This is the left half of the main frame of a 97 kg outdoor robot on four sprung wheels. We need 200 a year. Positions are in mm from the ground under the robot's centre: x right, y forward, z up.

- It joins its mirror image at x = 0 and the end plates at y = ±325.
- Between the halves lies a battery 170 wide and 290 long, from z = 132 to 288, on a shelf 220 wide. The wheel arms and their springs move outside x = −118.
- Arm pivots: steel bosses of 23.8 diameter at y = ±25, z = 106. Damper bars: steel, 18 diameter, at y = ±165, z = 272, running across to the other half.
- Over a kerb, each damper pushes up with 900 N and each pivot pulls down with 180 N.
- Wheel cables enter by 16 mm grommets at y = ±308, z = 190.
- Electronics, a 66 mm speaker and an M63 vent mount at z = 300, out to x = −222. So do the lidar's stand and four brackets of the shell, of which the nose bracket brings its own nut. A contactor and a charge diode stand on the floor.
- Wheel spray must stay out, and any water inside must drain.

Floor, wall and mounting surface can be one bent sheet, which also keeps the spray out. I laser-cut it from 3 mm mild steel, which welds readily to its neighbours, and bend it twice: a floor at z = 80, a wall with its outer face at x = −113, and a wing out to x = −222 whose top is at 300. The wall clears the springs by 5 mm and leaves 25 beside the battery.

The wall stands on edge, so bending hardly loads it. The damper bar presses on its hole with 900/(18.2 × 3) = 16 MPa. Pivot and bar holes are 24 and 18.2, cut in the same pass as the outline, which keeps both suspension points true to each other.

Sheet this thin holds few threads, so twenty M4 clinch nuts take the equipment. An M4 clinch nut needs about 7 mm from its centre to an edge. With the charge diode's middle at x = −30, its inner hole would be centred only 4 mm from the edge that is welded to the other half, so the diode stands 10 mm further out, at x = −40, with its holes at x = −14 and −66. The wiring's designer is asked to lay the rear bumper's switch lead 10 mm higher, at z = 180, where it clears the diode's leads. Two 3.4 mm holes near the ends drain the floor.

CAD program (build123d, mm):

```python
"""Tub left."""

import math
from functools import cache
from build123d import *

SKIN = 3
SEAM = 1
BOND = 0.2
HULL = [(70, 247, 382), (140, 262, 396), (210, 268, 400), (280, 262, 392), (350, 250, 375), (420, 238, 352), (490, 226, 326)]  # height, half width, front
DECK = [(280, 262, 384, 402), (350, 250, 379, 391), (420, 238, 374, 381), (490, 226, 369, 374), (560, 214, 364, 369)]  # height, half width, front, back; the back lip leans in for draft
TAIL = [(70, 356, 364), (140, 381, 375), (210, 391, 376), (280, 385, 368), (350, 373, 357), (420, 361, 347), (490, 349, 339)]  # height, back of the bulge, back of the land round it
BULGE, BULGE_CORNER, BULGE_DRAFT = [(178, 20), (197, 220), (153, 398)], 26, [(-330, 12), (-400, -9)]
SIDE_BOW, NOSE_BOW, TAIL_BOW, BULGE_BOW, NOSE_CORNER, DECK_CORNERS = 2475, 1100, 1100, 3000, 75, (45, 14)
ROOF_Y, ROOF_Z, ROOF_CROWN, ROOF_BOWS, CREASE = -70, 500, 1050, (1300, 1800), 8
HUMP = [(440, 132, 176, 274, -235, 34), (511, 70, 72, 212, -135, 18)]  # height, half width in front and behind, front, back, corner
HUMP_BLEND = 12
TAIL_RIM = -338
TAIL_SCREW = (208, 312)
DECK_PAD, DECK_PAD_X, DECK_PAD_Y = (20, 28, 5.7), 205, (250, -110, -290)  # hold the decks' edges down
LIDAR_Y = 104
PLATE, FLOOR_Z, WING_Z, TUB_X, WING_X, TUB_Y = 3, 80, 300, 110, 222, 325
TRAY_Z = 312
ISOLATORS = [(x, y) for x in (-128, 128) for y in (-150, 20, 270)]
STAND_FEET = [(x, LIDAR_Y + y) for x in (-180, 180) for y in (-32, 32)]
SPEAKER_X, SPEAKER_PCD = 181, 74
BRACKETS = {"Side bracket": (38, 10), "Nose bracket": (60, 13.5), "End bracket": (40, 9), "Deck bracket": (55, -22), "Sill bracket": (22, -13), "Chin bracket": (36, -12), "Tail bracket": (18, -10)}  # reach, lean
VENT_HOLE = 63.4
VENT_X = 166
VENT_Y = -250
UNITS = {
    "Computer": (204, 124, 56, 9, 4, [(0, 72, TRAY_Z + PLATE, 0)], (11, 1)),
    "Wheel drive": (150, 97, 31, 6, 4, [(s * 54, -92, TRAY_Z + PLATE, -s * 90) for s in (-1, 1)], (8, 1)),
    "Router": (116, 80, 28, 0, 2, [(-70, 228, TRAY_Z + PLATE, -90)], (5, 1)),
    "Converter 24 V": (110, 58, 32, 4, 2, [(-172, -105, WING_Z, -90)], (7, 1)),
    "Converter 12 V": (110, 58, 32, 4, 2, [(172, -105, WING_Z, 90)], (4, 1)),
    "Amplifier": (84, 38, 24, 2, 2, [(168, 240, WING_Z, 90)], (4, 1)),
    "Contactor": (80, 44, 60, 0, 2, [(-52, 285, FLOOR_Z + PLATE, 0)], (4, 2)),
    "Charge relay": (64, 34, 36, 0, 2, [(48, 215, FLOOR_Z + PLATE, 0)], (3, 2)),
    "Fuse block": (84, 44, 30, 0, 2, [(-172, 240, WING_Z, 90)], (3, 2)),
    "Safety relay": (96, 36, 70, 0, 2, [(50, 285, FLOOR_Z + PLATE, 0)], (5, 2)),
    "Charge diode": (64, 34, 24, 2, 2, [(-40, 215, FLOOR_Z + PLATE, 180)], (3, 1)),  # its inner nut stands 14 from the welded edge
    "Branch fuses": (100, 32, 26, 0, 2, [(122, -65, TRAY_Z + PLATE, 90)], (4, 2)),
    "Brake battery": (100, 32, 48, 0, 2, [(-122, -65, TRAY_Z + PLATE, -90)], (2, 1)),
}
PIVOT_Y = 25
PIVOT_Z = 106
DAMPER_HIGH = (165, 272)
MOTOR_LEAD = (308, 190)
DAMPER_BAR = [(0, -128), (9, -128), (9, 128), (0, 128)]
CLEAR = {3: 3.4, 4: 4.5, 5: 5.5, 6: 6.6, 8: 9}
CLINCH = {4: 5.4, 5: 6.4, 6: 8.7}  # holes for self-clinching nuts
BELOW = (Align.CENTER, Align.CENTER, Align.MAX)


def at(origin, way=(0, 0, 1), across=None):
    """A place whose Z points along way."""
    return Location(Plane(origin, x_dir=across or ((0, 1, 0) if abs(Vector(way).normalized().X) > 0.9 else (1, 0, 0)), z_dir=way))


def up(z):
    return at((0, 0, z))


def grid(a, b):
    return [(x * a / 2, y * b / 2) for x in (-1, 1) for y in (-1, 1)]


def circle_of(d, count, start=0):
    return [(d / 2 * math.cos(t), d / 2 * math.sin(t)) for t in (math.radians(start + k * 360 / count) for k in range(count))]


def spread(place, spots):
    return [place * Pos(*spot) for spot in spots]


def holes(places, d, depth, sink=0):
    """Holes that go down from each place; sink is the diameter of a 90 degree countersink."""
    with Locations(*places):
        Cylinder(d / 2, depth, align=BELOW, mode=Mode.SUBTRACT)
        if sink:
            Cone(d / 2, sink / 2, (sink - d) / 2, align=BELOW, mode=Mode.SUBTRACT)


def outline(points, radius=0, plane=Plane.XY):
    with BuildSketch(plane) as sketch:
        with BuildLine():
            Polyline(*points, close=True)
        make_face()
        if radius:
            fillet(sketch.vertices(), radius)
    return sketch.sketch


def folded(plane, line, t, radius):
    """The section of a bent sheet: line is one face, and the metal lies to its left."""
    line = [Vector(p) for p in line]
    lefts = [Vector(0, 0, 1).cross(b - a).normalized() for a, b in zip(line, line[1:])]
    other = [p + (m + n) * (t / (1 + m.dot(n))) for p, m, n in zip(line, lefts[:1] + lefts, lefts + lefts[-1:])]
    with BuildSketch(plane) as sketch:
        Polygon(*line, *other[::-1], align=None)
        for p, q, m, n in zip(line[1:], other[1:], lefts, lefts[1:]):
            for corner, r in zip((q, p) if m.cross(n).Z > 0 else (p, q), (radius, radius + t)):
                fillet(sketch.vertices().sort_by_distance(corner)[0], r)
    return sketch.sketch


def both_ways(half):
    return [*half, *[(-x, z) for x, z in half[::-1]]]


def plan(z, half, front, back, corners, inset):
    """The body seen from above at one height: four bows with round corners, drawn in by inset."""
    with BuildSketch(Plane.XY.offset(z)) as sketch:
        Rectangle(1000, 1000)
        for angle, reach, bow in ((0, half, SIDE_BOW), (180, half, SIDE_BOW), (90, front, NOSE_BOW), (270, back, TAIL_BOW)):
            with PolarLocations(bow - reach, 1, angle + 180):
                Circle(bow - inset, mode=Mode.INTERSECT)
        for way, radius in zip((1, -1), corners):
            fillet([v for v in sketch.vertices() if v.Y * way > 0], radius - inset)
    return sketch.sketch


@cache
def hull(inset=0):
    with BuildPart() as part:
        loft([plan(*row, 460, (NOSE_CORNER, 40), inset) for row in HULL])
    return part.part


def roof(inset):
    """All that lies under the deck's crown."""
    hub = ROOF_Z - ROOF_CROWN
    with BuildPart() as part:
        with BuildSketch(Plane.YZ):
            with BuildLine():
                ends = [CenterArc((ROOF_Y, ROOF_Z - bow), bow - inset, 90, -way * math.degrees(math.asin(520 / bow))) @ 1 for way, bow in zip((1, -1), ROOF_BOWS)]
                Polyline(ends[0], (ends[0].X, hub + 500), (ends[1].X, hub + 500), ends[1])
            make_face()
        revolve(axis=Axis((0, 0, hub), (0, 1, 0)), revolution_arc=60)
    return part.part.rotate(Axis((0, 0, hub), (0, 1, 0)), -30)


def hump(inset):
    """The spine that carries the lidar."""
    with BuildPart() as part:
        loft([outline(both_ways([(rear - inset / 2, back + inset / 2), (fore - inset / 2, front - inset / 2)]), corner - inset / 2, Plane.XY.offset(z - inset)) for z, fore, rear, front, back, corner in HUMP], ruled=True)
        fillet(part.edges().group_by(Axis.Z)[-1], HUMP_BLEND - inset)
    return part.part


@cache
def deck(inset=0, spine=False):
    with BuildPart() as part:
        if spine:
            add(deck(inset))
            add(hump(inset))
            fillet([e for e in part.edges(Select.NEW) if abs(e.center().X) < 170], HUMP_BLEND + inset)
        else:
            loft([plan(*row, DECK_CORNERS, inset) for row in DECK])
            add(roof(inset), mode=Mode.INTERSECT)
            fillet([e for e in part.edges() if e.bounding_box().min.Z > 380 and (e.center().X ** 2 + e.center().Y ** 2) > 150 ** 2], CREASE - inset)
    return part.part


def tail_plan(z, half, back, corner, inset):
    """The tail seen from above: one bow between two flanges that lie just inside the side panels."""
    with BuildSketch(Plane.XY.offset(z)) as sketch:
        with Locations((0, TAIL_RIM - 10)):
            Rectangle(700, 200)
        for angle, reach, bow in ((0, half, SIDE_BOW), (180, half, SIDE_BOW), (270, back, BULGE_BOW)):
            with PolarLocations(bow - reach, 1, angle + 180):
                Circle(bow - inset, mode=Mode.INTERSECT)
        fillet(sketch.vertices().group_by(Axis.Y)[0], corner - inset)
    return sketch.sketch


def bulge(inset):
    with BuildPart() as face:
        loft([tail_plan(z, 290, back, 10, inset) for z, back, _ in TAIL])
    with BuildPart() as part:
        loft([outline(both_ways([(x + grow - 1.04 * inset, z + (grow - 1.04 * inset) * (z > BULGE[1][1])) for x, z in BULGE]), BULGE_CORNER + grow - 1.04 * inset, Plane.XZ.offset(-y)) for y, grow in BULGE_DRAFT], ruled=True)
        add(face.part, mode=Mode.INTERSECT)
        crown = part.faces().sort_by(Axis.Y)[0]
        fillet([e for e in crown.edges() if e.bounding_box().max.Z > HULL[0][0] + 1], 7 - inset)
    return part.part


@cache
def tail(inset=0):
    with BuildPart() as part:
        loft([tail_plan(z, half - SKIN - 2 * SEAM, land, 11, inset) for (z, half, _), (_, _, land) in zip(HULL, TAIL)])
        add(bulge(inset))
    return part.part


def on_skin(body, start, way, gap=0):
    """Where a ray from outside meets a surface: Z is the normal there and X is level."""
    point, normal = min(body.find_intersection_points(Axis(start, way)), key=lambda hit: (hit[0] - Vector(start)).length)
    normal = normal * (-1 if normal.dot(Vector(way)) > 0 else 1)
    return at(point + normal * gap, normal, (Vector(0, 0, 1) if abs(normal.Z) < 0.7 else Vector(0, 1, 0)).cross(normal))


def on_side(body, side, y, z, gap=0):
    return on_skin(body, (side * 400, y, z), (-side, 0, 0), gap)


def on_end(body, end, x, z, gap=0):
    return on_skin(body, (x, end * 500, z), (0, -end, 0), gap)


def on_top(body, x, y, gap=0):
    return on_skin(body, (x, y, 700), (0, 0, -1), gap)


def bracket_place(kind, skin, z):
    """A bonded bracket stands at height z with its leg against the place skin."""
    reach, lean = BRACKETS[kind]
    normal = Plane(skin).z_dir
    out = Vector(normal.X, normal.Y).normalized()
    foot = skin.position - out * (reach - (skin.position.Z - z) * math.tan(math.radians(lean)) + BOND)
    return at((round(foot.X, 1), round(foot.Y, 1), z), across=out)


def deck_bracket_place(side, y):
    """Its flat is bonded inside a side window, and its leg lies one pad under the roof."""
    top = Plane(on_top(deck(SKIN), side * DECK_PAD_X, y, -DECK_PAD[2]))
    wall = Plane(on_side(hull(2 * SKIN + BOND), side, y, top.origin.Z - 45, -BOND))
    rise = (top.z_dir - wall.z_dir * top.z_dir.dot(wall.z_dir)).normalized()
    return at(wall.origin + rise * ((top.origin - wall.origin).dot(top.z_dir) / rise.dot(top.z_dir) - BRACKETS["Deck bracket"][0]), -wall.z_dir, rise)


SIDES = (-1, 1)
LEG_MID = 15
BRACKET_AT = {
    "Side bracket": [bracket_place("Side bracket", on_side(hull(SKIN), s, y, WING_Z + LEG_MID), WING_Z) for s in SIDES for y in (-150, 200)],
    "Deck bracket": [deck_bracket_place(s, y) for s in SIDES for y in DECK_PAD_Y],
    "Nose bracket": [bracket_place("Nose bracket", on_end(hull(2 * SKIN + BOND), 1, s * 138, WING_Z + LEG_MID), WING_Z) for s in SIDES],
    "End bracket": [bracket_place("End bracket", on_end(tail(SKIN), -1, s * TAIL_SCREW[0], TAIL_SCREW[1]), WING_Z) for s in SIDES],
    "Sill bracket": [bracket_place("Sill bracket", on_side(hull(SKIN), s, 0, FLOOR_Z + LEG_MID), FLOOR_Z) for s in SIDES],
    "Tail bracket": [bracket_place("Tail bracket", on_end(tail(SKIN), -1, s * 60.5, FLOOR_Z + PLATE + LEG_MID), FLOOR_Z + PLATE) for s in SIDES],
    "Chin bracket": [bracket_place("Chin bracket", on_end(hull(SKIN), 1, s * 62, FLOOR_Z + PLATE + LEG_MID), FLOOR_Z + PLATE) for s in SIDES],
}
OUTSIDE = TUB_X + PLATE


def unit_screws(name):
    length, width, _, _, count, *_ = UNITS[name]
    return grid(length - 12, width - 24) if count == 4 else [(s * (length / 2 - 6), 0) for s in SIDES]


def unit_places(name):
    return [Location((x, y, z), (0, 0, turn)) for x, y, z, turn in UNITS[name][5]]


def unit_threads(z):
    """The screw places of the bought electrics that stand at height z."""
    return [p for name in UNITS for place in unit_places(name) if place.position.Z == z for p in spread(place, unit_screws(name))]


def tub_nuts(side):
    """The screw places on this side's wing and floor."""
    speaker = up(WING_Z) * Pos(side * SPEAKER_X, 0)
    places = [*spread(up(WING_Z), ISOLATORS + STAND_FEET), *spread(speaker, circle_of(SPEAKER_PCD, 4, 45)), *unit_threads(WING_Z), *unit_threads(FLOOR_Z + PLATE), *WING_BRACKETS]
    return [place for place in places if place.position.X * side > 0]


WING_BRACKETS = BRACKET_AT["Side bracket"] + BRACKET_AT["End bracket"]
side = -1

line = [(side * x, z) for x, z in ((0, FLOOR_Z), (OUTSIDE, FLOOR_Z), (OUTSIDE, WING_Z - PLATE), (WING_X, WING_Z - PLATE))]
with BuildPart() as part:
    extrude(folded(Plane.XZ, line[::side], PLATE, PLATE), TUB_Y, both=True)
    for (y, z), d in (((PIVOT_Y, PIVOT_Z), 24), (DAMPER_HIGH, 2 * DAMPER_BAR[1][0] + 0.2), (MOTOR_LEAD, 16)):
        holes([at((side * OUTSIDE, end * y, z), (side, 0, 0)) for end in SIDES], d, PLATE)
    holes([up(WING_Z) * Pos(side * SPEAKER_X, 0)], 56, PLATE)
    holes(tub_nuts(side), CLINCH[4], PLATE)
    holes(BRACKET_AT["Nose bracket"], CLEAR[5], PLATE)
    holes([up(WING_Z) * Pos(side * VENT_X, VENT_Y)], VENT_HOLE, PLATE)
    holes([up(FLOOR_Z + PLATE) * Pos(side * 60, end * (TUB_Y - 10)) for end in SIDES], 3.4, PLATE)  # drains

result = part.part
```
